In a robot's oil-filled wrist, a gear pinion pushes back on its 10 × 30 × 14 double-row bearing with up to about 2.4 kN, and this part has to hold the bearing by its outer ring, which is 23.6 mm inside. The bearing stands 0.2 to 0.8 mm out of the floor of a milled pocket that is 51 mm high, with 21 mm corner radii and its end wall 21 mm from the pinion's axis. Two M5 threads lie 19.5 mm above and below that axis, and a gear 38 mm across turns 12 mm behind the bearing's face. The wrist has two such places, which makes 2,400 a year.

A flat plate is enough, laser-cut from S235 and tumbled. It needs no coating, as it lives in oil.

The 24 mm hole clears the inner ring and balls, so the plate touches only the outer ring. Because the bearing always stands proud, the screws clamp the ring and not the pocket's floor.

Thickness is caught between two limits. Tightened to 3 Nm, each M5 pulls about 3 kN, together well above the thrust. If the ring bears mainly next to the screws, they pull 6 mm outside its middle and bend the 16 mm of steel left beside the hole: 3,000 × 6 / (16 × 6² / 6) = 188 MPa, under the 235 MPa yield. A 4 mm plate would see 420 MPa. On the other side, 6 mm of plate and a 5 mm screw head use 11 of the 12 mm before the gear.

The outline, 40 × 50 mm with 19.5 mm corners, follows the pocket.

CAD program (FreeCAD, mm):

```python
"""Bearing retainer."""

import math
import FreeCAD as App
import Part
from FreeCAD import Vector

CENTRE = ((0, 0),)


def sin(degrees):
    return math.sin(math.radians(degrees))


def cos(degrees):
    return math.cos(math.radians(degrees))


def polar(radius, angle, about=(0, 0)):
    return about[0] + radius * cos(angle), about[1] + radius * sin(angle)


def bolt_circle(diameter, count, start=0, about=(0, 0)):
    return [polar(diameter / 2, start + 360 * k / count, about) for k in range(count)]


RETAINER_HOLES = bolt_circle(39, 2, 90)

STOUT = 6

# bears on a thrust bearing's outer ring alone; its screws take 3 Nm
plate = Part.makeBox(40, 50, STOUT, Vector(-20, -25, 0))
corners = [e for e in plate.Edges if e.BoundBox.ZLength > STOUT / 2]
plate = plate.makeFillet(19.5, corners)

holes = []
for diameter, spots in ((5.5, RETAINER_HOLES), (24, CENTRE)):
    for x, y in spots:
        holes.append(Part.makeCylinder(diameter / 2, STOUT + 2, Vector(x, y, -1)))

result = plate.cut(holes)
Part.show(result)
```
